Where a landing leg meets its skid, a fitting is needed. Both are 20 mm tubes, the leg with a 1.5 mm wall, and their axes cross at right angles; take the crossing as datum. The skid runs straight through and stays in place for good. The leg's lower end stops 12.5 mm from the datum. A bent leg must come out by itself and a new one go in, with no hole drilled in it and only hand tools. In the hardest landing the leg pushes toward the skid with 1.3 kN. Toward the ground, nothing may reach more than 15 mm from the skid's axis, or it would scrape. Expect mud, water and frost. The yearly number is 400.

The two tubes need different grips: the skid is glued, the leg is clamped. A sleeve 26 mm across and 36 mm long takes the skid in a 20.2 mm bore. It stays 2 mm clear of the ground limit.

The branch is 25 mm across and reaches 32 mm from the datum, so 19.5 mm of leg sits in it. A 1.5 mm slit, 18 mm deep, opens one side, and an M3 screw through two ears closes it on the leg. A 5.8 mm hexagon pocket keeps the nut from turning, so one key is enough.

The leg's end stands on the branch's floor. On 87 mm² of tube end, 1.3 kN gives 15 MPa, which PA12 bears. Sintering forms crossing bores, slit and nut pocket in one piece without a tool, which suits 400 a year. Both bores have 0.5 mm lead-ins.

CAD program (CadQuery, mm):

```python
"""Skid tee. The origin is where the axes cross; the skid lies along z, and the leg rises toward +y."""

import math

import cadquery as cq

LEG_D = 20
LEG_SEAT = LEG_D + 0.2
CLEAR = {2.5: 2.9, 3: 3.4, 4: 4.5, 6: 6.1}
TEE_D, TEE_L, BRANCH_D, BRANCH_L, BRANCH_FLOOR = 26, 36, 25, 32, 12.5
TEE_EAR, TEE_SCREW_R, TEE_SLIT, TEE_NUT_SEAT = (13, 9), 15, 1.5, 2.5  # the ears that clamp a leg: along the screw, and along the leg

slit_l = BRANCH_L - TEE_D / 2 - 1
screw_y = BRANCH_L - TEE_EAR[1] / 2

# Skid and branch, with the skid's bore
branch = cq.Workplane("XZ").circle(BRANCH_D / 2).extrude(-BRANCH_L)
part = (
    cq.Workplane("XY")
    .circle(TEE_D / 2)
    .extrude(TEE_L / 2, both=True)
    .union(branch)
    .cut(cq.Workplane("XY").circle(LEG_SEAT / 2).extrude(TEE_L / 2, both=True))
    .faces("|Z")
    .edges(cq.selectors.RadiusNthSelector(0))
    .chamfer(0.5)
)

# Clamp ears, then the leg's seat through them
ears = (
    cq.Workplane("YZ", origin=(0, screw_y, TEE_SCREW_R / 2))
    .slot2D(TEE_SCREW_R + TEE_EAR[1], TEE_EAR[1], 90)
    .extrude(TEE_EAR[0] / 2, both=True)
)
seat = (
    cq.Workplane("XZ", origin=(0, BRANCH_FLOOR, 0))
    .circle(LEG_SEAT / 2)
    .extrude(-(BRANCH_L - BRANCH_FLOOR))
)
part = (
    part.union(ears)
    .cut(seat)
    .faces(">Y")
    .edges(cq.selectors.RadiusNthSelector(0))
    .chamfer(0.5)
)

# Slit, clamp screw and nut pocket
slit = (
    cq.Workplane("XY")
    .box(TEE_SLIT, slit_l, TEE_D, centered=(True, False, False))
    .translate((0, BRANCH_L - slit_l, 0))
)
screw = (
    cq.Workplane("YZ", origin=(0, screw_y, TEE_SCREW_R))
    .circle(CLEAR[3] / 2)
    .extrude(TEE_EAR[0] / 2, both=True)
)
nut = (
    cq.Workplane("YZ", origin=(TEE_NUT_SEAT - TEE_EAR[0] / 2, screw_y, TEE_SCREW_R))
    .polygon(6, 5.8 / math.cos(math.pi / 6))
    .extrude(-2 * TEE_NUT_SEAT)
)

result = part.cut(slit).cut(screw).cut(nut)
```
